Each side of a robot's forearm is closed by a cover: belt drive on the far side, cables on the near one. 600 a year, two per robot.

Datum: wrist axis at the forearm's centre; x toward the tool, z up, in mm.

- Flat cheek faces 51 from the centre on both sides, from x = -301.7 to a round end of about 51 radius.
- Near side M3 threads, 6 deep, at (-291, ±51), (-143, 51), (-115, -49), (-17, ±44.5) and (47.5, 0). The far side has the same pattern, turned half round the forearm's length.
- Far side: a plate 84 across and 4 thick lies on the cheek round the wrist axis, with a tail 66 wide back to x = -68; a 28 pulley there stands 12.5 out, and its belt runs to a like one at x = -150, 11.5 out.
- Near side: an 11.5 cable tube runs from (-170, 25), where it reaches 10.5 out, to the wrist axis, and reaches 14 out there.
- The covered forearm must pass a 160 window.
- Dust and coolant splash.

The two screw patterns are the same after half a turn, so one cover can serve both sides if it clears what lies under each. That makes one pattern and one spare part.

The cable tube sets the height. The crown rises 18.5 mm from the cheek with a wall of 3.5 mm, which leaves 15 mm inside for the 14 mm tube. Farther back the crown is lower: it leaves 13 mm inside at the belt's second pulley, which stands 11.5 mm out, and 11.2 mm at the tube's rear end, which reaches 10.5 mm. That last gap is only 0.7 mm, so the first castings are tried there. Across both covers the forearm is about 140 mm, well inside the window.

It is sand cast in A356, because the surface curves both ways and tapers toward the wrist. Seven bosses inside the wall take M3 screws with sunk heads.

Three of these bosses would come within 0.5 mm of the round plate on the far side, too close for a cast surface. A recess of 86 mm, 4.5 mm deep, is therefore milled round the wrist axis, 1 mm clear at the edge and 0.5 mm above the plate. The same set-up faces the rim and sinks it 0.7 mm for a foam gasket, leaving 5 mm pads at the screws.

CAD program (FreeCAD, mm):

```python
"""Forearm cover, as it lies on the near side (-Y). x runs toward the tool and z up; the wrist axis is at x = 420, so x here is the brief's x + 420."""

import math
import FreeCAD as App
import Part
from FreeCAD import Vector

FOREARM_LENGTH = 420
HUB5 = (FOREARM_LENGTH, 0)
CENTRE = (0, 0)
DRAFT = math.tan(math.radians(1.5))
COVER_WALL = 4
COVER_STOCK = 1.5  # on the rims of covers
GASKET = 0.7
PAD = 5  # round each screw a cover bears on its link, metal on metal
CLEARANCE = 3.4
COUNTERBORE = 6.5
COVER_BOSS = 10  # diameter round the counterbores, inside the cover


def polar(radius, angle, about=CENTRE):
    return (about[0] + radius * math.cos(math.radians(angle)), about[1] + radius * math.sin(math.radians(angle)))


def rod(start, end, d, at):
    """A cylinder along y, d across; at gives x and z."""
    cylinder = Part.makeCylinder(d / 2, end - start)
    cylinder.Placement = App.Placement(Vector(at[0], start, at[1]), App.Rotation(Vector(1, 0, 0), -90))
    return cylinder


def slab(start, end, x, taper):
    """A block from start to end along y, whose low x side draws in by taper at the end."""
    points = [Vector(x, start, -150), Vector(600, start, -150), Vector(600, end, -150), Vector(x + taper, end, -150)]
    return Part.Face(Part.makePolygon(points + points[:1])).extrude(Vector(0, 0, 300))


def inset(points, by):
    """A closed outline, drawn in by so much all round."""
    out = []
    for before, p, after in zip(points[-1:] + points, points, points[1:] + points[:1]):
        way = ((p - before).normalize() + (after - p).normalize()).normalize()
        out.append(p + Vector(-way.z, 0, way.x) * by)
    return out


def flowing(outlines):
    """A smooth body through closed outlines."""
    first, knots = outlines[0], [0.0]
    for a, b in zip(first, first[1:] + first[:1]):
        knots.append(knots[-1] + a.distanceToPoint(b))
    wires = []
    for points in outlines:
        curve = Part.BSplineCurve()
        curve.interpolate(Points=points, PeriodicFlag=True, Parameters=knots)
        wires.append(Part.Wire([curve.toShape()]))
    return Part.makeLoft(wires, True, False, False, 8)


def crown(rows, wall=0, reach=100):
    """The crowned sides of a link along x: rows of (x, near half width, far half width, radius of the crown)."""
    wires = []
    for x, near, far, radius in rows:
        sag = reach**2 / (2 * radius)
        low, high = wall - near, far - wall
        near_side, far_side = Part.BezierCurve(), Part.BezierCurve()
        near_side.setPoles([Vector(x, low + sag, -reach), Vector(x, low - sag, 0), Vector(x, low + sag, reach)])
        far_side.setPoles([Vector(x, high - sag, reach), Vector(x, high + sag, 0), Vector(x, high - sag, -reach)])
        wires.append(Part.Wire([
            near_side.toShape(),
            Part.makeLine(Vector(x, low + sag, reach), Vector(x, high - sag, reach)),
            far_side.toShape(),
            Part.makeLine(Vector(x, high - sag, -reach), Vector(x, low + sag, -reach)),
        ]))
    return Part.makeLoft(wires, True, False, False, 8)


def whole(shape):
    """The one solid that a boolean leaves, without its crumbs."""
    return max(shape.Solids, key=lambda s: s.Volume)


def lugs(rim, top, points, middle, d):
    """Drafted screw bosses that grow from the rim to the top and run out into the wall, away from middle(point)."""
    out = []
    for p in points:
        m = middle(p)
        angle = math.degrees(math.atan2(p[1] - m[1], p[0] - m[0]))
        u, v = polar(30, angle)
        far = Vector(u, 0, v)
        wires = []
        for level, r in ((rim, d / 2), (top, d / 2 + DRAFT * abs(top - rim))):
            corners = [polar(r, angle + turn, p) for turn in (90, 180, 270)]
            a, tip, b = [Vector(x, level, z) for x, z in corners]
            wires.append(Part.Wire([
                Part.Arc(a, tip, b).toShape(),
                Part.makeLine(b, b + far),
                Part.makeLine(b + far, a + far),
                Part.makeLine(a + far, a),
            ]))
        out.append(Part.makeLoft(wires, True, True))
    return out


def softened(first, second, radius):
    """What two smooth bodies share, with the creases between them rounded."""
    body = whole(first.common(second))
    # the creases run round the near and far sides; the seam of the flank crosses y = 0
    return body.makeFillet(radius, [e for e in body.Edges if abs(e.CenterOfMass.y) > 20])


FOREARM_STATIONS = (380, 320, 250, 180, 112, 80)
FOREARM_HEIGHTS = {0: (53, 56.5, 62, 66, 67, 65, 60), 51: (51.5, 53, 56.5, 59.5, 60.5, 58.5, 54), 71: (42, 44, 47, 50, 51, 50, 45)}
FOREARM_CROWN = [(60, 59, 59, 300), (130, 62, 62, 280), (220, 66, 66, 240), (320, 69.5, 69.5, 220), (410, 69.5, 69.5, 200), (490, 66, 66, 200)]
COVER_START = 119.5
SIDE_SEAT = 51
CARRIER = 82
CARRIER_PLATE = 4
CARRIER_ROOM = (CARRIER + 4, CARRIER_PLATE + 0.5)  # diameter and depth, milled off the cover's three bosses at the wrist
FOREARM_SCREWS = [(129, 51), (129, -51), (277, 51), (305, -49), (403, 44.5), (403, -44.5), (467.5, 0)]


def forearm_flank(wall=0):
    outlines = []
    for y in (-71, -51, 0, 51, 71):
        r, *heights = FOREARM_HEIGHTS[abs(y)]
        top = list(zip(FOREARM_STATIONS, heights))
        points = [*(polar(r, a, HUB5) for a in (0, 30, 60, 90)), *top, (65, 0), *((x, -z) for x, z in top[::-1]),
            *(polar(r, a, HUB5) for a in (-90, -60, -30))]
        outlines.append(inset([Vector(x, y, z) for x, z in points], wall))
    return flowing(outlines)


def forearm_form():
    """The forearm with its covers, before they are cut from it."""
    return softened(forearm_flank(), crown(FOREARM_CROWN), 4)


def forearm_cover_form():
    """The near cover, as outside and room; the far one is the same piece, turned half round about the x axis."""
    rim, wall = -SIDE_SEAT + COVER_STOCK, COVER_WALL - 0.5
    outside = whole(forearm_form().common(slab(rim, -80, COVER_START, 1)))
    inside = whole(forearm_flank(wall + 0.5).common(crown(FOREARM_CROWN, wall)))
    inside = whole(inside.common(slab(rim + 1, -80, COVER_START + 5.5, 1)))
    bosses = lugs(rim + 2, -72, FOREARM_SCREWS, lambda p: (p[0] if p[0] < 400 else FOREARM_LENGTH, 0), COVER_BOSS)
    return outside, whole(inside.cut(bosses))


def make_forearm_cover():
    outside, room = forearm_cover_form()
    cover = whole(outside.cut(room))
    rim = -SIDE_SEAT

    # Face the rim, then sink it for the gasket, except for a pad round each screw
    cover = cover.cut(Part.makeBox(415, 3, 190, Vector(90, rim, -95)))
    bed = Part.makeBox(415, GASKET + 1, 190, Vector(90, rim - GASKET, -95))
    bed = bed.cut([rod(rim - GASKET - 1, rim + 2, PAD, p) for p in FOREARM_SCREWS])
    cover = cover.cut(bed)

    # Level under the heads, and the screws there
    for level, points in ((rim - 3, FOREARM_SCREWS[:2]), (rim - 5, FOREARM_SCREWS[2:])):
        for p in points:
            cover = cover.cut(rod(level - 27, level, COUNTERBORE, p))
            cover = cover.cut(rod(level - 1, rim + 0.3, CLEARANCE, p))

    cover = cover.cut(rod(rim - CARRIER_ROOM[1], rim + 1, CARRIER_ROOM[0], HUB5))
    return whole(cover)


result = make_forearm_cover()
Part.show(result)
```
